A gear motor's shaft, 6 mm with a flat from 9 mm to its end at 21 mm, drives a topping auger through this coupling half; all distances are from the motor's mounting face, whose boss stands 6 mm high. The auger's spindle, 11.9 mm in diameter, is pushed on along the axis at any angle, unseen, and pulled off again for washing. It ends in a tongue 3 mm thick across its full width, bevelled to a ridge, from 31 mm back to 23 mm, and up to 1.1 N m must pass. The machine has two augers, so 400 are made a year, for a place that gets damp.

Blind plugging is the real task, so nothing flat may meet the tongue's ridge. I leave two prongs, 3 mm thick and bevelled at 45° almost to an edge; the tongue either falls between them or is turned aside.

The body is 16 mm bar in 304, from 7 to 30 mm, which clears the motor's boss by 1 mm and the spindle's shoulder by 1 mm. An 8 mm mouth, 8 mm deep, parts the prongs. The tongue's flats bear on the prongs' inner edges with a lever of 3.7 mm, so 1.1 N m gives 1.1/(2 × 0.0037) = 149 N on each. About 4.5 mm above the root, that bends a 4 × 3 mm section both ways, to roughly 140 MPa at one corner, still below the yield of 304.

The piece is turned and reamed to 6 mm right through, then the prongs are milled. An M4 cross thread at 13 mm takes a set screw onto the shaft's flat.

The model, in CadQuery:

```python
"""Drive dog. Two pointed prongs: the spindle's tongue falls between them, or their bevels turn it aside."""

import cadquery as cq

SHAFT_D = 6
HUB_D = 16
HUB_Z = (7, 80)
HUB_SCREW_Z = 13
DOG_Z = (HUB_Z[0], 30)
TONGUE_Z = (23, 31)
TONGUE_T = 3
TONGUE_BEVEL = 1.4
DOG_MOUTH = 8


def length(span):
    return span[1] - span[0]


def chisel(body, root, tip):
    """Leaves a blade across a shaft's end, bevelled from both sides to a ridge."""
    t = TONGUE_T / 2
    waste = (
        cq.Workplane("XZ")
        .polyline([(t, root), (HUB_D, root), (HUB_D, tip), (t - TONGUE_BEVEL, tip), (t, tip - TONGUE_BEVEL)])
        .close()
        .extrude(HUB_D, both=True)
    )
    return body.cut(waste).cut(waste.mirror("YZ"))


DOG_ROOT = TONGUE_Z[0] - 1

dog = (
    cq.Workplane("XY", origin=(0, 0, DOG_Z[0]))
    .circle(HUB_D / 2)
    .circle(SHAFT_D / 2)
    .extrude(length(DOG_Z))
    .faces(">Z")
    .workplane(origin=(0, 0, DOG_Z[1]))
    .hole(DOG_MOUTH, DOG_Z[1] - DOG_ROOT)
)
dog = chisel(dog, DOG_ROOT, DOG_Z[1])

hub_screw = cq.Workplane("XZ", origin=(0, 8.5, HUB_SCREW_Z)).circle(4 / 2).extrude(8.5)
dog = dog.cut(hub_screw)

result = dog
```
